Each of the two leads on a gel tank's lid ends in a soft moulded boot with a socket inside. Design the mount that holds the boot on the lid.

Datum is the lid's upper face. The lid is 4 mm acrylic with a 14.1 mm hole, and the mount is bonded into it. Nothing of the mount may project below the lid.

The boot has a flange 15 mm across, which sits on top of the mount. Below it is a nose 8.5 mm across, and a barb 10.2 mm across whose catching face is 12.1 mm under the flange. The flange must sit 12 mm above the datum for the socket to meet its post. The boot snaps in from above and must float at least 0.2 mm each way to find that post. Pressing the lid on pushes the boot up with about 8 N; pulling it off drags it down with about 7 N. We need 800 a year.

Two forces act on the mount: the flange bears down on its top, and the barb pulls up under an inner ledge. Turned acrylic does both and cements to the lid, which acetal would not.

The body is 17 mm across and 12 mm high, so it carries the whole 15 mm flange at the right height. A 14 mm spigot, 4 mm long, fills the lid's hole and ends flush with the underside.

The bore is 9 mm, which lets the 8.5 mm nose float 0.25 mm each way. From below it is opened to 10.8 mm for 4 mm. The ledge this leaves is 12 mm under the top, so the barb snaps out beneath it with 0.1 mm to spare. The barb overlaps the bore by 0.6 mm all round, about 18 mm² against 8 N. The spigot's wall is still 1.6 mm. The top edge has a 1 mm radius.

The part in OpenSCAD (millimetres):

```openscad
// Collar.

$fn = 96;

LID_T = 4;
COLLAR_D = 17;
COLLAR_H = 12;
COLLAR_R = 1;
SPIGOT_D = 14;
COLLAR_BORE = 9;  // the boot's nose floats 0.25 each way in it to find the post
CATCH_D = 10.8;  // the barb snaps out into this, under the ledge
eps = 0.01;

module collar_body() {
    rotate_extrude()
        hull() {
            square([COLLAR_D / 2, COLLAR_H - COLLAR_R]);
            square([COLLAR_D / 2 - COLLAR_R, COLLAR_H]);
            translate([COLLAR_D / 2 - COLLAR_R, COLLAR_H - COLLAR_R])
                circle(r = COLLAR_R);
        }
}

module collar() {
    difference() {
        union() {
            collar_body();
            translate([0, 0, -LID_T])
                cylinder(d = SPIGOT_D, h = LID_T + eps);
        }
        translate([0, 0, -LID_T - eps]) {
            cylinder(d = COLLAR_BORE, h = LID_T + COLLAR_H + 2 * eps);
            cylinder(d = CATCH_D, h = LID_T + eps);
        }
    }
}

collar();
```
